The walls of our pigeon trap are welded mesh, and I need the vertical member. It stands on the tray floor, which is the datum for heights. Seven horizontal wires of 2.2 mm cross it on one side, with their axes at 2.9, 57.4, 107.4, 157.4, 207.4, 257.4 and 307.4 mm. Each crossing is resistance welded, which sinks the two members 0.3 mm into each other.

On the other side stands the tray's rim, with its face 3.1 mm from the axes of the horizontal wires. Don't touch it. A bird inside may push with 10 N anywhere between two crossings. An open lid of 1.5 N can rest on the top end, which should stay below 315 mm. Hands and birds pass the ends. The trap lives outdoors. We need 224,000 a year.

A straight round wire does this, cut from coil: S355, galvanised, 2.2 mm thick.

The rim limits the thickness. A wire of diameter d reaches d + 0.8 mm from the horizontal wires' axes once the weld has sunk 0.3 mm, so 2.2 mm reaches 3.0 and leaves 0.1 mm. It also matches the wires it is welded to, so both sides of a weld heat alike.

It is strong enough. The longest cell is 54.5 mm, and 10 N at its middle gives at most 136 N·mm, or 130 MPa against a yield of 355.

The length is 309.4 mm. The lower end stands on the floor, and the upper end passes the last weld by 2 mm, enough to weld soundly without leaving a spike. Both ends have a 0.3 mm chamfer to take off the burr.

CAD program (CadQuery, mm):

```python
"""Upright."""

import cadquery as cq

SHEET = 0.6
WIRE = 2.2
STUB = 2  # a wire's end past its last weld
END_CHAMFER = 0.3  # takes the burr off the cut ends
TOP_Z = 308
LENGTH = TOP_Z + STUB - SHEET

# A straight mesh wire along x, about its middle.
result = (
    cq.Workplane("YZ")
    .circle(WIRE / 2)
    .extrude(LENGTH / 2, both=True)
    .faces("<X or >X")
    .edges()
    .chamfer(END_CHAMFER)
)
```
